This is the left half of a battery pack that slides into a toy quadcopter from the tail. The datum is the joint between the halves, x = 0, with y to the tail from midway between the rotor rows and z up from the floor. The cell is 9 mm thick, lies from y −5.7 to 31.3 and z 4.7 to 24.7, and swells by a tenth in thickness; foam 24 × 12 mm and 0.6 mm thick lies in the middle of each face. A connector with a keyed nose 6.2 × 3.6 mm points forward at y −11, z 21.5.

The bay's floor is at z 3.45. Its side is at x 5.85, with a groove out to x 6.65 below z 4.5. A window in the 0.85 mm floor, out to x 3.2, runs from y 39.1 to 41.5 and must hold the pack in until a thumb frees it. The bay ends at y 44 and the tail at 48.5. Between the two the body is open below z 27, and its side follows a radius of 25.5 mm about the rear rotor's axis at x 33.5, y 35. The 62 g craft falls from 2 m. 200,000 are needed a year.

The latch must flex at every battery change, so the half is PP, injection moulded with 0.75 mm walls. Split at x = 0, it draws sideways without a slide.

Two bulkheads close the cell's chamber. Its side wall is 4.95 mm from the joint, which is 0.45 mm from the new cell. The swelling takes all of that. A plain wall would leave nothing for the foam, which is still some 0.15 mm thick when pressed flat, and would squeeze the swollen cell. So the wall's inner face has a pocket for the foam, 0.2 mm deep and 25 × 13 mm about y 12.8, z 14.7, which leaves 0.55 mm of wall; the other half's designer is asked for the same. The room beside a new cell is then 0.65 mm, in which 0.6 mm foam would leave the cell loose, so the foam's designer is asked for 0.7 mm; pressed flat, that is some 0.18 mm and still fits the pocket. The front bulkhead also backs the connector, whose window has the same bevels and so fixes which way up it sits.

A flange out to x 6.5 runs in the groove with 0.15 mm of play. The latch is a tongue 1.2 mm thick whose barb drops 0.75 mm behind the floor's edge. Over about 9 mm that is 1.5 × 1.2 × 0.75 / 9² = 1.7 % strain. A pad at its end lifts the barb out.

The rear end fills the tail as a grip. The spacer behind the cell is cut open to save mass. Two wells take 1.4 mm screws, and a thin rim laps into the other half.

The part in FreeCAD (millimetres):

```python
"""Battery case left."""

from math import radians, sin, tan

import FreeCAD as App
import Part
from FreeCAD import Vector

BODY_WALL = 0.85  # lower body
CASE_WALL = 0.75  # battery case
DRAFT = 1.0
RIB_DRAFT = 0.6
PLAY = 0.1
CLEAR_D, BORE_D, SEAT = 1.6, 3.1, 1.0

REAR = Vector(33.5, 35, 0)  # the axis of the rear left rotor
OPENING_R = 25.5
TAIL_Y = 48.5
KEEL_X = 11.6
KEEL_Z = 2.6
CELL_T, CELL_W, CELL_L, CELL_Y, CELL_PLAY = 9, 20, 37, -5.7, 0.3
SWELL = 0.05 * CELL_T
POCKET_L, POCKET_W, POCKET_DEPTH = 25, 13, 0.2  # for the foam beside the cell, 24 x 12 and 0.7 thick
CELL_FRONT, CELL_REAR = CELL_Y - CELL_PLAY, CELL_Y + CELL_L + CELL_PLAY
PACK_X, PACK_H = CELL_T / 2 + SWELL + CASE_WALL, CELL_W + 0.8 + 2 * CASE_WALL
PACK_Z, PACK_FRONT, BAY_END, GRIP_TOP = KEEL_Z + BODY_WALL + PLAY, -11, 44, 26.8
PACK_TOP, PACK_CHIN, PACK_LAP = PACK_Z + PACK_H, (-6.5, 10.1), 0.6
CELL_LEAD_Z, PACK_SCREWS = 15.2, [(-8.5, 11.7), (CELL_REAR + 2.9, 17)]
SPACER_YS, SPACER_ZS, SPACER_X = (37.3, 43.2), (9, 24), 3.5  # the empty spacer behind the cell's rear bulkhead is open, for lightness
FLANGE_X, FLANGE_TOP = PACK_X + 0.8, PACK_Z + 0.8
LATCH_Y, LATCH_W, LATCH_T, LATCH_BARB, LATCH_BARB_W, LATCH_RAMP, LATCH_ROOF, LATCH_GAP = 41.4, 8, 1.2, 0.85, 6, 1.9, 7.2, 0.8
DOCK_Z = 21.5
DOCK_PITCH = 3
NOSE_W = 6.2
NOSE_H = 3.6
NOSE_BEVEL = 1.1


def lean(height, angle=DRAFT):
    """How far a drafted face moves in over that height."""
    return height * tan(radians(angle))


def outline(corners, inset=0.0, z=0.0):
    """A wire through the corners (x, y, radius), which run anticlockwise, moved in by inset."""
    points = [Vector(c[0], c[1], z) for c in corners]
    moved = []
    for before, here, after in zip(points[-1:] + points[:-1], points, points[1:] + points[:1]):
        a, b = [Vector(p.y - q.y, q.x - p.x, 0).normalize() for p, q in ((before, here), (here, after))]
        moved.append(here + (a + b) * (inset / (1 + a.dot(b))))
    turns = []  # where each corner starts, its arc if it is round, and where it ends
    for corner, before, here, after in zip(corners, moved[-1:] + moved[:-1], moved, moved[1:] + moved[:1]):
        if corner[2:] and corner[2] > max(inset, 0):
            radius = corner[2] - inset
            u, v = (before - here).normalize(), (after - here).normalize()
            angle = u.getAngle(v) / 2
            start, end = here + u * (radius / tan(angle)), here + v * (radius / tan(angle))
            middle = here + (u + v).normalize() * (radius / sin(angle) - radius)
            turns.append((start, Part.Arc(start, middle, end).toShape(), end))
        else:
            turns.append((here, None, here))
    edges = []
    for (_, arc, end), (start, _, _) in zip(turns, turns[1:] + turns[:1]):
        if arc:
            edges.append(arc)
        edges.append(Part.LineSegment(end, start).toShape())
    return Part.Wire(edges)


def prism(corners, z0, z1, inset=0.0, draft=DRAFT, at=None):
    """A drafted prism that narrows upward (downward if draft is negative) and has the outline's size at height at."""
    at = z0 if at is None else at
    if not draft:
        return Part.Face(outline(corners, inset, z0)).extrude(Vector(0, 0, z1 - z0))
    return Part.makeLoft([outline(corners, inset + lean(z - at, draft), z) for z in (z0, z1)], True, True)


def side_prism(points, depth):
    """A prism through the points (x, z), from the XZ plane along y."""
    corners = [Vector(x, 0, z) for x, z in points]
    return Part.Face(Part.makePolygon(corners + corners[:1])).extrude(Vector(0, depth, 0))


def rectangle(x0, x1, y0, y1, radius=0):
    (x0, x1), (y0, y1) = sorted((x0, x1)), sorted((y0, y1))
    return [(x0, y0, radius), (x1, y0, radius), (x1, y1, radius), (x0, y1, radius)]


def block(x0, x1, y0, y1, z0, z1, draft=0.0, at=None, radius=0):
    return prism(rectangle(x0, x1, y0, y1, radius), z0, z1, 0, draft, at)


def post(x, y, d, z0, z1, draft=RIB_DRAFT):
    """A round boss or hole, d across at its lower end, that narrows upward (downward if draft is negative)."""
    if draft:
        return Part.makeCone(d / 2, d / 2 - lean(z1 - z0, draft), z1 - z0, Vector(x, y, z0))
    return Part.makeCylinder(d / 2, z1 - z0, Vector(x, y, z0))


PACK_SIDE = [(PACK_CHIN[0], PACK_Z, 1.2), (CELL_REAR + CASE_WALL, PACK_Z), (CELL_REAR + CASE_WALL, LATCH_ROOF), (BAY_END + 2, LATCH_ROOF),
             (BAY_END + 2, PACK_TOP), (PACK_FRONT, PACK_TOP, 2), (PACK_FRONT, PACK_CHIN[1], 1.2)]


def pack_skin(inset=0.0):
    """The left half; drawn lying on its joint face, with x and y for the craft's y and z."""
    grip = prism(rectangle(BAY_END + PLAY, TAIL_Y, LATCH_ROOF - PLAY, GRIP_TOP, 1.2), -inset, KEEL_X + 1, inset, RIB_DRAFT, 0)
    x0, x1 = [REAR.x - (OPENING_R**2 - (y - REAR.y) ** 2) ** 0.5 - inset * 1.1 for y in (BAY_END, TAIL_Y)]
    grip = grip.common(side_prism([(BAY_END, -2), (TAIL_Y, -2), (TAIL_Y, x1), (BAY_END, x0)], 40))
    solid = prism(PACK_SIDE, -inset, PACK_X - inset, inset, RIB_DRAFT, 0)
    return solid.fuse(grip).removeSplitter()


def socket_window():
    """The opening in the case's front; it has the socket's bevels, so the socket lies in it one way up only."""
    x, z = NOSE_W / 2, NOSE_H / 2
    nose = [(-x, -z), (x, -z), (x, z - NOSE_BEVEL), (x - NOSE_BEVEL, z), (NOSE_BEVEL - x, z), (-x, z - NOSE_BEVEL)]
    window = prism(nose, 0, CASE_WALL + 1.3, -PLAY / 2, 0)
    window.Placement = App.Placement(Vector(PACK_FRONT - 1, DOCK_Z, 0), App.Rotation(Vector(0, 1, 0), 90))
    return window


def spacer_windows():
    """They lie outside the cell's closed chamber."""
    return [block(*SPACER_YS, *SPACER_ZS, PACK_X - 2 * CASE_WALL, PACK_X + 1, -DRAFT, radius=1.5),
            block(*SPACER_YS, LATCH_ROOF - 1, PACK_TOP + 1, -1, SPACER_X, DRAFT, SPACER_X)]


def foam_pocket():
    """The pocket in the side wall's inner face, which keeps room for the pressed foam beside the swollen cell."""
    y, z, wall = CELL_Y + CELL_L / 2, PACK_Z + PACK_H / 2, PACK_X - CASE_WALL
    return block(y - POCKET_L / 2, y + POCKET_L / 2, z - POCKET_W / 2, z + POCKET_W / 2, wall - PLAY, wall + POCKET_DEPTH, DRAFT, wall, radius=1)


def pack_lap(inset, z0, z1):
    """The inner half of the rim above and below the cell, where the left half laps into the right one."""
    x0, x1 = CELL_Y + inset, CELL_REAR - 1 - inset
    return [block(x0, x1, y + way * inset, y + way * CASE_WALL, z0, z1) for y, way in ((PACK_Z, 1), (PACK_TOP, -1))]


def pack_wells():
    return [post(y, z, BORE_D, SEAT, PACK_X + 1, -RIB_DRAFT) for y, z in PACK_SCREWS]


arm_top, barb_z, pad_z = PACK_Z + LATCH_T, PACK_Z - LATCH_BARB, KEEL_Z - PLAY

# bulkheads shut the cell in; the front one takes the socket's thrust, and has a notch for the leads
front = block(CELL_FRONT - CASE_WALL, CELL_FRONT, PACK_Z, PACK_TOP, 0, PACK_X, -RIB_DRAFT)
rear = block(CELL_REAR, CELL_REAR + CASE_WALL, PACK_Z, PACK_TOP, 0, PACK_X, -RIB_DRAFT)
front = front.cut(block(CELL_FRONT - 1, CELL_FRONT + 1, CELL_LEAD_Z - 0.9, CELL_LEAD_Z + 1.1, -1, DOCK_PITCH / 2 + 0.8))
# two screws close the case
bosses = [post(y, z, BORE_D + 2 * CASE_WALL, 0, PACK_X, -RIB_DRAFT) for y, z in PACK_SCREWS]
fittings = front.multiFuse([rear] + bosses).removeSplitter()
fittings = fittings.common(prism(PACK_SIDE, 0, PACK_X - CASE_WALL / 2, CASE_WALL / 2, RIB_DRAFT, 0))

# a flange with a lead-in runs in the groove in the bay's side
low, nose, end = PACK_Z + PLAY, PACK_CHIN[0] + 0.6, CELL_REAR + CASE_WALL - PLAY
flange = prism([(nose, low), (end, low), (end, FLANGE_TOP), (nose + 1.2, FLANGE_TOP), (nose, FLANGE_TOP - 0.3)], PACK_X - CASE_WALL / 2, FLANGE_X, 0, 0)
flange = flange.common(side_prism([(nose, 0), (end, 0), (end, FLANGE_X), (nose + 1.2, FLANGE_X), (nose, PACK_X + PLAY)], 10))

# each half has a latch: its barb has a ramp to go in and a square face to stay in, and a thumb under the two pads lifts both out
root = CELL_REAR + CASE_WALL / 2
latch = prism([(root, PACK_Z), (BAY_END + 0.8, PACK_Z), (BAY_END + 2, pad_z), (TAIL_Y, pad_z, 0.3), (TAIL_Y, pad_z + LATCH_T, 0.3), (BAY_END + 1, arm_top),
               (root + 1, arm_top), (root, arm_top + 0.8)], LATCH_GAP / 2, LATCH_W / 2, 0, RIB_DRAFT)
barb = [(LATCH_Y - LATCH_RAMP, PACK_Z), (LATCH_Y - 0.4, barb_z), (LATCH_Y, barb_z), (LATCH_Y, PACK_Z + 0.3), (LATCH_Y - LATCH_RAMP, PACK_Z + 0.3)]
latch = latch.fuse(prism(barb, LATCH_GAP / 2, LATCH_BARB_W / 2, 0, 0)).removeSplitter()

half = pack_skin().cut(pack_skin(CASE_WALL))
half = half.multiFuse([fittings, flange, latch]).removeSplitter()
half = half.cut([socket_window(), *spacer_windows(), foam_pocket()])
half = half.multiFuse(pack_lap(CASE_WALL / 2 + 0.02, -PACK_LAP, 0)).removeSplitter()
half = half.cut(pack_wells())
half = half.cut([post(y, z, CLEAR_D, -1, 2 * SEAT, 0) for y, z in PACK_SCREWS])

result = half.removeSplitter()
Part.show(result)
```
